Inner support for the base pin of a lifting cylinder on a slewing turret. Side view: x forward from the slew axis, heights above the deck.

- Pin: 80 mm, at x 640, height 109. Its outer end sits in a separate cheek plate. Its inner end is flush with the lug's far face and tapers over the last 5 mm.
- The cylinder's eye is 100 mm wide. The lug's face toward it lies 53 mm from the eye's middle. From 110 mm off the pin the cylinder's body is 140 mm thick, so it reaches 17 mm past that face.
- The deck is flat steel. A front plate rises from it, leaning back 29 degrees; its outer face meets the deck at x 519. Both can be welded to. An M24 thread for a slewing ring bolt opens in the deck at x 645, 44 mm from the eye's middle on the lug's side.
- The cylinder pushes with up to 317 kN and pulls with up to 158 kN. Lug and cheek share this equally.
- Over its travel the cylinder points from 18 to 95 degrees above level, forward being 0.
- Outdoors, with shocks from a rock hammer.
- 80 a year, two per machine.

With the cylinder low, its push drives the pin back against the front plate; with it upright, down into the deck. So the lug is welded to both: 101 mm along the deck and 344 mm up the leaning plate. The foot ends at x 620, which leaves nearly 15 mm between its front corner and the M24 hole for the weld. If it ran on to x 640, below the pin, the corner would overhang the hole by nearly 2 mm, and the weld round it would run into the thread.

It is a flat piece of 40 mm S355, cut to outline. Half the push, 158 kN, bears on 80 × 34 mm between the hole's lead-in and the pin's taper, which is 58 MPa. Round the pin the edge has a 92 mm radius, which the cylinder's body clears by 18 mm; upright, it clears the edge toward the upper arm by about 10 mm. In a pull of 79 kN the steel beside the hole, 2 × 52 × 40 mm, sees 19 MPa, low enough for years of shocks. An inside radius of 90 mm leads from this eye into the long upper arm, so there is no sharp corner there.

The pin hole is bored in line with the cheek's after welding, because weld shrinkage would otherwise set the two askew.

The part in CadQuery (millimetres):

```python
"""Lift lug, in side view: x forward from the slew axis, y up from the foundation, which lies 826 mm below the deck."""

import cadquery as cq
from math import asin, atan2, cos, degrees, dist, radians, sin


def polar(length, angle, origin=(0, 0)):
    return (origin[0] + length * cos(radians(angle)), origin[1] + length * sin(radians(angle)))


def heading(a, b):
    return degrees(atan2(b[1] - a[1], b[0] - a[0]))


LEAD_IN = 1

LIFT_BASE = (640, 935)  # on the turret
WELD_GAP = 0.1
PIN = 80
LUG_T = 40
ANCHOR_H = 60
ANCHOR_T = 40
FLANGE_T = 50
DRUM_H = 460
FACED_T = 50
FLANGE_Z = ANCHOR_H + ANCHOR_T
DRUM_Z = FLANGE_Z + FLANGE_T
RING_Z = DRUM_Z + DRUM_H + FACED_T
RING_H = 100
RING_STEP = 16
DECK = RING_Z + RING_STEP + RING_H + FACED_T  # the deck's top face
FRONT_FOOT = 490
FRONT_LEAN = 119
FRONT_T = 25

FRONT_FACE = polar(FRONT_T + WELD_GAP, FRONT_LEAN - 90, (FRONT_FOOT, DECK))  # the front plate's outer lower corner

heel = polar((DECK - FRONT_FACE[1]) / sin(radians(FRONT_LEAN)), FRONT_LEAN, FRONT_FACE)

# the foot ends at x 620, to keep its weld out of the ring bolt's thread at x 645
toe = (620, DECK)
neck = (500, 1040)
EYE_R = 92

# the eye's arc runs between the tangents from the toe and to the neck
eye_start = heading(toe, LIFT_BASE) - degrees(asin(EYE_R / dist(toe, LIFT_BASE))) - 90
eye_end = heading(LIFT_BASE, neck) + degrees(asin(EYE_R / dist(LIFT_BASE, neck))) - 90

result = (
    cq.Workplane("XY")
    .moveTo(*heel)
    .lineTo(*toe)
    .lineTo(*polar(EYE_R, eye_start, LIFT_BASE))
    .threePointArc(polar(EYE_R, (eye_start + eye_end) / 2, LIFT_BASE), polar(EYE_R, eye_end, LIFT_BASE))
    .lineTo(*neck)
    .lineTo(*polar(330, FRONT_LEAN, FRONT_FACE))
    .close()
    .extrude(LUG_T)
    .edges("|Z")
    .edges(cq.selectors.NearestToPointSelector((*neck, LUG_T / 2)))
    .fillet(90)
    .faces(">Z")
    .workplane(origin=(*LIFT_BASE, LUG_T))
    .hole(PIN)
    .edges("%CIRCLE")
    .edges(cq.selectors.RadiusNthSelector(0))
    .chamfer(LEAD_IN)
)
```
